Each of the six connections between a potentiometer's printed wafers and the circuit board needs this part. The datum is the centre of its wafer hole, on the printed face.

- Wafer: 1.2 mm thick, hole Ø2.2, ringed by a silver pad of Ø3.2 that must be contacted permanently.
- A notch 1.8 mm wide opens 2.0 mm from the hole, on the board side, and runs out at the wafer's edge at 2.9 mm.
- Board: surface at 3.8 mm, 1.6 mm thick, hole Ø1.2. The part sets this distance.
- Neighbouring terminals stand at 5 mm pitch.
- A rotor lug sweeps 0.9 mm above the printed face.
- It must solder readily and stay put during board insertion.
- Quantity: 12,000,000 a year.

At twelve million a year, one stamped piece should do the riveting, the contact and the pin. It is 0.4 mm DC01, a steel soft enough to draw, tinned for soldering. Lying on the printed face, it leaves 0.5 mm under the lug.

The eyelet is drawn from the strip itself, to Ø2.1 so that it enters the hole. It is flared to Ø2.9 over the far face, where it splits into six petals, and this pulls the Ø3.4 head onto the silver pad. Neighbouring heads keep 1.6 mm between them.

A claw 1.3 mm wide is lanced from a window and stands in the wafer's notch. It has 0.25 mm a side, so the rivet holds the pin's position and the claw limits turning if the rivet slips.

The shoulder at 3.8 mm rests on the board. The 1 × 0.4 mm pin has a 1.08 mm diagonal, fits the 1.2 mm hole, and tapers to a rounded tip.

CAD program (FreeCAD, mm):

```python
"""Terminal. The eyelet stands on the origin, and z = 0 lies on the wafer's printed face.
+z runs into the wafer, so the rotor's lug sweeps past on the -z side."""

import math

import FreeCAD as App
import Part
from FreeCAD import Vector

TERMINAL_T, TERMINAL_W = 0.4, 3.4
EYELET_X, WINDOW_X, CLAW_ROOT_X, SHOULDER_X = 8.4, 10, 11.4, 12.2
PIN_W, PIN_L, PIN_POINT, PIN_TIP_W = 1, 4, 1, 0.6
CLAW_W, CLAW_H, CLAW_R = 1.3, 1.1, 0.2
FLARE_D, FLARE_H, FLARE_R, PETALS, SPLIT_W = 2.9, 0.35, 0.28, 6, 0.08
ANVIL_D, ANVIL_DEPTH = 2.7, 0.04  # the ring that riveting leaves on the head
EYELET_D, EYELET_ROOT_R = 2.1, 0.1  # the tube before it is flared
WAFER_T = 1.2
EYELET_HOLE_D = 2.2

t, r = TERMINAL_T, EYELET_D / 2
window, shoulder, root = WINDOW_X - EYELET_X, SHOULDER_X - EYELET_X, CLAW_ROOT_X - EYELET_X
tip = shoulder + PIN_L - PIN_TIP_W / 2


def xz_face(points):
    """Face in the XZ plane from (x, z) points. (x, z, cx, cz) is reached by a quarter arc about (cx, cz)."""
    edges = []
    start = Vector(points[-1][0], 0, points[-1][1])
    for x, z, *centre in points:
        end = Vector(x, 0, z)
        if centre:
            c = Vector(centre[0], 0, centre[1])
            middle = c + (start + end - c * 2) * math.sqrt(0.5)
            edges.append(Part.Arc(start, middle, end).toShape())
        else:
            edges.append(Part.LineSegment(start, end).toShape())
        start = end
    return Part.Face(Part.Wire(edges))


side = [
    Vector(0, TERMINAL_W / 2, 0),
    Vector(shoulder, TERMINAL_W / 2, 0),
    Vector(shoulder, PIN_W / 2, 0),
    Vector(shoulder + PIN_L - PIN_POINT, PIN_W / 2, 0),
    Vector(tip, PIN_TIP_W / 2, 0),
]
other_side = [Vector(p.x, -p.y, 0) for p in reversed(side)]
outline = Part.Wire([
    Part.makePolygon(side),
    Part.Arc(side[-1], Vector(tip + PIN_TIP_W / 2, 0, 0), other_side[0]).toShape(),
    Part.makePolygon(other_side),
    Part.Arc(other_side[-1], Vector(-TERMINAL_W / 2, 0, 0), side[0]).toShape(),
])
plate = Part.Face(outline).extrude(Vector(0, 0, -t)).cut([
    Part.makeBox(root - window, CLAW_W, t, Vector(window, -CLAW_W / 2, -t)),
    Part.makeCylinder(r + EYELET_ROOT_R, t, Vector(0, 0, -t)),
])

# the claw from the window stands in the wafer's notch
x = root - CLAW_R
claw = xz_face([
    (shoulder, 0),
    (root, 0),
    (x, CLAW_R, root, CLAW_R),
    (x, CLAW_H),
    (x - t, CLAW_H),
    (x - t, CLAW_R),
    (root, -t, root, CLAW_R),
    (shoulder, -t),
])
claw.translate(Vector(0, -CLAW_W / 2, 0))
claw = claw.extrude(Vector(0, CLAW_W, 0))

# the drawn eyelet swells in its hole, is flared over the wafer's outer face, and splits into petals
top, shank = WAFER_T + FLARE_H, EYELET_HOLE_D / 2
out = shank + 2 * EYELET_ROOT_R
eyelet = xz_face([
    (out, -t),
    (r + EYELET_ROOT_R, -t),
    (r - t, EYELET_ROOT_R, r + EYELET_ROOT_R, EYELET_ROOT_R),
    (r - t, top - FLARE_R),
    (r - t + FLARE_R, top, r - t + FLARE_R, top - FLARE_R),
    (FLARE_D / 2 - FLARE_R, top),
    (FLARE_D / 2, top - FLARE_R, FLARE_D / 2 - FLARE_R, top - FLARE_R),
    (FLARE_D / 2, WAFER_T),
    (shank, WAFER_T),
    (shank, EYELET_ROOT_R),
    (shank + EYELET_ROOT_R, 0, shank + EYELET_ROOT_R, EYELET_ROOT_R),
    (out, 0),
]).revolve(Vector(0, 0, 0), Vector(0, 0, 1), 360)
split = Part.makeBox(r, SPLIT_W, FLARE_D, Vector(r - SPLIT_W, -SPLIT_W / 2, WAFER_T))
splits = [split.rotated(Vector(0, 0, 0), Vector(0, 0, 1), i * 360 / PETALS) for i in range(PETALS)]
anvil = Part.makeCylinder(ANVIL_D / 2, ANVIL_DEPTH, Vector(0, 0, -t))

result = plate.multiFuse([claw, eyelet]).cut(splits + [anvil]).removeSplitter()
Part.show(result)
```
